This strip closes the front of a kitchen cabinet between the sliding doors and the control panel above them, and it holds the panel's lower edge. Heights are from the floor and depths from the worktop's front edge, positive to the rear.

The door track's front face is at depth 3 mm, and the door opening ends at height 545 mm. The panel's lower lip lies at 620 to 621 mm, with M4 screws coming up through its 5 mm holes at depth -11 mm, 280 and 840 mm either side of the middle, into weld nuts on the strip. Three M12 nuts, 17 mm across flats, sit on that lip at depth -9 mm, in the middle and 560 mm either side, and hold the emergency stop bars. The start button's nut, of the same size, sits at depth -13 mm, 876 mm to the right of the middle. The side jambs are 1,726 mm apart, but end at height 544 mm; above that, the side panels' front edges are 1,730.2 mm apart. The panel weighs about 5 kg. Steam and splashes reach it, and 300 are needed yearly.

The strip has two jobs, closing a gap and offering a shelf, so one fold does both. It is 0.6 mm 304, since the load is only about 5 kg shared by four screws and the fold stiffens the long edge.

The upright leg runs from 545 mm to the shelf and lies against the track, where it can be spot welded. The shelf reaches forward 25 mm and rests on the panel's lip. Its four 5 mm holes let the M4 screws through to tab weld nuts, spot welded on top of the shelf; the panel's own 5 mm holes give the screws some play over a long part.

The M12 nuts need the same space as the shelf. Three notches, 24 mm wide, clear them when a flat faces the rear, and stop 0.9 mm short of the bend so that the fold stays whole. The strip is 1,728 mm long, and its ends pass 1 mm above the jambs. Cut to fit between the jambs, at 1,724 mm, it would leave 3.1 mm open at each end, where steam and splashes could pass above the track to the wiring behind the panel. The longer strip still clears the start button's nut by 2.2 mm; the 1.1 mm left at each end is filled with silicone once the side panels are on.

The model, in FreeCAD:

```python
"""Header. The strip over the doors; its flange carries the fascia."""

from math import radians, sin
import FreeCAD as App
import Part
from FreeCAD import Vector

BEND_R = 1.0
SKIN_T = 0.6
EDGE_BREAK = 0.2  # brushed off the cut edges of large sheet that a hand meets
TRACK_Y = 3
JAMB_X = 863
OPENING_TOP = 545
FASCIA_BOTTOM = 620
FASCIA_SCREWS = [(x, -11) for x in (-840, -280, 280, 840)]
SCREW_HOLE = 5
STOP_XS = (-560, 0, 560)
STOP_LEAD_Y = -9
STOP_LEAD_D = 12
FASCIA_T = 1.0


def folded(y, bottom, top, back, thickness, radius, x):
    """The section of a folded sheet."""
    outer = radius + thickness
    cy, cz = y - outer, top - outer
    k = sin(radians(45))
    p = [
        Vector(x, y, bottom),
        Vector(x, y, cz),
        Vector(x, cy, top),
        Vector(x, back, top),
        Vector(x, back, top - thickness),
        Vector(x, cy, top - thickness),
        Vector(x, y - thickness, cz),
        Vector(x, y - thickness, bottom),
    ]
    edges = [
        Part.LineSegment(p[0], p[1]),
        Part.Arc(p[1], Vector(x, cy + outer * k, cz + outer * k), p[2]),
        Part.LineSegment(p[2], p[3]),
        Part.LineSegment(p[3], p[4]),
        Part.LineSegment(p[4], p[5]),
        Part.Arc(p[5], Vector(x, cy + radius * k, cz + radius * k), p[6]),
        Part.LineSegment(p[6], p[7]),
        Part.LineSegment(p[7], p[0]),
    ]
    return Part.Face(Part.Wire([e.toShape() for e in edges]))


def break_edges(sheet, size):
    """Chamfers the cut edges on both skins of the sheet; round holes lie under screws and bushes, and are left."""
    cut = []
    for e in sheet.Edges:
        across = e.Length < SKIN_T + 0.01  # runs through the thickness
        bend_line = e.Length > 2 * JAMB_X and e.CenterOfMass.z > OPENING_TOP + 1
        if not (across or bend_line or e.isClosed()):
            cut.append(e)
    return sheet.makeChamfer(size, cut)


shelf = FASCIA_BOTTOM + FASCIA_T + SKIN_T
half = JAMB_X + 1  # passes over the jambs; silicone fills the 1.1 left at each end
header = folded(TRACK_Y, OPENING_TOP, shelf, -22, SKIN_T, BEND_R, -half).extrude(Vector(2 * half, 0, 0))

cuts = [Part.makeCylinder(SCREW_HOLE / 2, 4, Vector(x, y, shelf - 2)) for x, y in FASCIA_SCREWS]
for x in STOP_XS:  # notches for the stop bars' nuts
    cuts.append(Part.makeBox(2 * STOP_LEAD_D, 30, 4, Vector(x - STOP_LEAD_D, STOP_LEAD_Y + 9.5 - 30, shelf - 2)))
header = header.cut(cuts).removeSplitter()

result = break_edges(header, EDGE_BREAK)
Part.show(result)
```
